The motor and signal cables of a robot end in a steel box at its base. The box needs a removable cover on top that keeps out dust and hose water. Electricians open it on site.

Datum: the centre of the opening, which is 202 x 340 mm. Around it runs a flat rim, 244 x 382 mm outside and 6 mm thick. It has ten through-tapped M5 holes: eight at 114 mm either side across the box, 55 and 165 mm either side along it, and one at each end, 183 mm from the centre. A rubber gasket, 2 mm thick, covers the rim and should end up squeezed by a fifth. The screws are M5x12.

400 a year.

A flat plate does the whole job. The gasket is flat, the rim is flat, and a folded edge would only hold water. I cut it by laser from 3 mm S235, deburr it and powder-coat it.

Powder and gasket alone would insulate the lid from the box, and the motor cables below it carry 400 V. So two of its screws earth it. Before it is coated, I mask a 12 mm circle on top round two opposite corner holes, those at (114, 165) and (-114, -165) from the centre. I ask the rim's designer to keep the threads of the same two holes bare. Those two screws each get a serrated washer under the head, 0.6 mm thick, which bites into the bare steel and still leaves them the rim's full thread. They go in without threadlocker, which could insulate the thread, and a smear of grease keeps the hose water off the bare circles.

Its outline follows the rim, 244 x 382 mm, with corners rounded to 12 mm, so the gasket is covered to its edge. Ten 5.5 mm holes match the threads. They are at most about 115 mm apart, so the plate's own stiffness has to press the gasket only over short spans. That is enough for closed-cell sponge rubber: it yields by a fifth under 0.1 MPa or so, and a 21 mm strip of the plate, as wide as the gasket, then bows by 0.1 mm between screws. Solid rubber needs well over ten times that pressure and would bow the plate instead. So the gasket must be sponge. Against sponge alone, though, each screw would pull with only some 250 N, too little for a sure earth contact, and nothing would stop it at a fifth. So I ask the gasket's designer for a 13 mm hole round each screw with a steel washer in it, 12 mm across and 1.6 mm thick. The screws are tightened fully onto these, and 6.5 mm of gasket still seal inside each hole. The model still lacks these gasket holes and washers, as well as the serrated washers for the earth.

The thickness also has to suit the screws. Through 3 mm of plate and 1.6 mm of squeezed gasket, an M5x12 reaches 7.4 mm further. That fills the rim's 6 mm of thread.

There is no opening or handle in the plate. Every cable enters elsewhere, and each hole would be one more place to seal.

CAD program (OpenSCAD, mm):

```openscad
// Connector box lid.

$fn = 96;

CLEARANCE_M5 = 5.5;
BOX_L = 212;
BOX_W = 350;
RIM_W = 16;
CORNER_R = 12;
BOX_LID_T = 3;
BOX_LID_SCREWS = [
    for (s = [1, -1], y = [-165, -55, 55, 165]) [s * (BOX_L + RIM_W) / 2, y],
    for (s = [1, -1]) [0, s * (BOX_W + RIM_W) / 2]
];

eps = 0.01;

// A rectangle with rounded corners, centred on the origin
module rounded_rectangle(size, radius) {
    offset(r = radius)
        square([size[0] - 2 * radius, size[1] - 2 * radius], center = true);
}

// For the earth, the top is masked 12 mm wide round the holes at (114, 165) and (-114, -165) before it is coated
difference() {
    linear_extrude(BOX_LID_T)
        rounded_rectangle([BOX_L + 2 * RIM_W, BOX_W + 2 * RIM_W], CORNER_R);

    for (p = BOX_LID_SCREWS)
        translate([p[0], p[1], -eps])
            cylinder(d = CLEARANCE_M5, h = BOX_LID_T + 2 * eps);
}
```
